A pair of spur gears runs in grease in an oval room on the side of a robot's wrist head. Close that room so that grease stays in and coolant stays out.

The room's rim is flat. Its outer edge is formed by two half circles of about 71 mm radius, with centres 82 mm apart, and the opening inside has a radius of 59, but reaches 61 mm beyond the second centre. Eight M4 threads, 12 deep, lie at 64 mm from the two centres. Round the first they are at 90, 150, 210 and 270°, and round the second at -90, -30, 30 and 90°, measured from the line toward the second centre.

Screw heads on the gears end 2.5 mm below the rim. The head swings close to machines, so the outside should have nothing that catches. Grease is topped up through an M10 x 1 screw plug, 6 mm long. 60 a year.

With only 2.5 mm free inside and nothing allowed to catch outside, the cover is a flat plate. I laser-cut it from 6 mm aluminium 6061-T6, which is light at the end of a long arm and doesn't rust where the paint is scratched.

The grease plug sets the thickness. Its M10 x 1 thread is 6 mm long, so the plate gives it six full turns, and the plug ends flush on both sides. It sits midway between the two centres.

The outline has 70 mm radii and measures 222 x 140, about a millimetre inside the casting's edge, so the casting's tolerance doesn't leave the plate overhanging. The eight holes are countersunk to 9 mm, which sinks the M4 heads and still leaves 1.5 mm to the edge. Tumbling rounds the cut edges before painting.

Metal on metal alone would let grease out and coolant in. Liquid gasket therefore goes over the whole rim and round each screw hole before the plate is screwed down, and the plug, which has no collar to seal under, goes in with thread sealant.

CAD program (build123d, mm):

```python
"""Oval cover."""

import math
from collections import namedtuple
from build123d import *

LEAD_IN = 0.8
PITCH = {3: 0.5, 4: 0.7, 5: 0.8, 6: 1, 8: 1.25, 10: 1.5, 12: 1.75, 16: 2, 20: 2.5, 24: 3}
CLEAR = {3: 3.4, 4: 4.5, 5: 5.5, 6: 6.6, 8: 9, 10: 11, 12: 13.5, 16: 17.5, 20: 22}
DRILL_POINT = 140
Holes = namedtuple("Holes", "plane points d depth kind pitch point", defaults=("through", None, DRILL_POINT))
Seat = namedtuple("Seat", "plane d depth cored kind", defaults=(0, "fit"))
Flat = namedtuple("Flat", "plane corners depth")
Slot = namedtuple("Slot", "plane corners depth")


def polar(r, angle, about=(0, 0)):
    return (about[0] + r * math.cos(math.radians(angle)), about[1] + r * math.sin(math.radians(angle)))


def oblong(x0, x1, y0, y1, r=0):
    """Corners are (x, y), (x, y, radius) or (x, y, -chamfer)."""
    return [(x0, y0, r), (x1, y0, r), (x1, y1, r), (x0, y1, r)]


def level(z, x=0, y=0):
    return Plane((x, y, z), (1, 0, 0), (0, 0, 1))


OVAL_R = 70
OVAL_LONG = 82
COVER_THICK = 6
OVAL = oblong(-OVAL_R, OVAL_LONG + OVAL_R, -OVAL_R, OVAL_R, OVAL_R)
OVAL_HOLES = [polar(64, a) for a in (90, 150, 210, 270)] + [polar(64, a, (OVAL_LONG, 0)) for a in (-90, -30, 30, 90)]
OVAL_PLUG = (OVAL_LONG / 2, 0)


def segments(corners, inset=0):
    """An outline as lines (start, end) and arcs (start, end, centre, middle), moved inward by inset."""
    points = [complex(*c[:2]) for c in corners]
    way = 1 if sum((a.conjugate() * b).imag for a, b in zip(points, points[1:] + points[:1])) > 0 else -1
    stops = []
    for k, corner in enumerate(corners):
        before, after = points[k] - points[k - 1], points[(k + 1) % len(points)] - points[k]
        before, after = before / abs(before), after / abs(after)
        turn = math.atan2((after / before).imag, (after / before).real)
        p = points[k] + way * inset * 1j * (before + after) / (1 + math.cos(turn))
        size = corner[2] if len(corner) > 2 else 0
        if size > 0:
            r = max(size - inset * way * math.copysign(1, turn), 0.5)
            reach = r * abs(math.tan(turn / 2))
            centre = p - before * reach + 1j * before * math.copysign(r, turn)
            stops.append((p - before * reach, p + after * reach, centre, centre + r * (p - centre) / abs(p - centre)))
        else:
            stops.append((p + before * size, p - after * size))
    found = [s for stop, following in zip(stops, stops[1:] + stops[:1]) for s in (stop, (stop[1], following[0]))]
    return [[(p.real, p.imag) for p in s] for s in found if abs(s[1] - s[0]) > 1e-6]


def sketch(corners, plane=Plane.XY, inset=0):
    with BuildSketch() as outline:
        with BuildLine():
            for s in segments(corners, inset):
                Line(*s) if len(s) == 2 else ThreePointArc(s[0], s[3], s[1])
        make_face()
    return plane * outline.sketch.face()


def prism(corners, z0, z1, plane=Plane.XY, mode=Mode.ADD):
    return extrude(sketch(corners, plane.offset(z0)), z1 - z0, dir=plane.z_dir, mode=mode)


def spin(profile, plane=Plane.XY, mode=Mode.ADD):
    return revolve(sketch(profile, Plane(plane.origin, plane.x_dir, -plane.y_dir)), Axis(plane.origin, plane.z_dir), mode=mode)


def pilot(h):
    """Diameter and depth of the drill that goes ahead of a tap or reamer."""
    pitch = h.pitch or PITCH.get(h.d)
    return (round(h.d - pitch, 2), h.depth + 2 * pitch) if "tap" in h.kind else (round(h.d, 1) - 0.25,
                                                                                 h.depth + 0.6) if "ream" in h.kind else (h.d, h.depth)


def machine(*features):
    """Takes seats, flats, slots and holes out of the piece that is being built."""
    for f in features:
        if isinstance(f, Seat):
            r, lead = f.d / 2, LEAD_IN * (f.kind in ("fit", "lead-in"))
            spin([(0, 0), (r, 0), *([(r, f.depth - lead)] if lead else []), (r + lead, f.depth), (0, f.depth)], f.plane, Mode.SUBTRACT)
        elif isinstance(f, (Flat, Slot)):
            prism(f.corners, 0, f.depth, f.plane, Mode.SUBTRACT)
        else:
            r, (drill, deep) = f.d / 2, pilot(f)
            point = [(drill / 2, -deep), (0, -deep - drill / 2 / math.tan(math.radians(f.point / 2)))]
            below = {"sink": [(0, -r)], "blind": point, "tap": [(r, -f.depth), (drill / 2, -f.depth), *point], "ream": [(r, -deep), point[1]]}
            tool = spin([(0, 0), (r, 0), *below.get(f.kind, [(r, -f.depth), (0, -f.depth)])], mode=Mode.PRIVATE)
            add([f.plane.location * Pos(*p) * tool for p in f.points], mode=Mode.SUBTRACT)


def plate(corners, thick, *features, windows=()):
    with BuildPart() as piece:
        prism(corners, 0, thick)
        for window in windows:
            prism(window, 0, thick, mode=Mode.SUBTRACT)
        machine(*features)
    return piece.part


OVAL_COVER_CUTS = [Holes(level(COVER_THICK), OVAL_HOLES, CLEAR[4], COVER_THICK), Holes(level(COVER_THICK), OVAL_HOLES, 9, 4.5, "sink"),
                   Holes(level(COVER_THICK), [OVAL_PLUG], 10, COVER_THICK, "tap through", 1)]

result = plate(OVAL, COVER_THICK, *OVAL_COVER_CUTS)
```
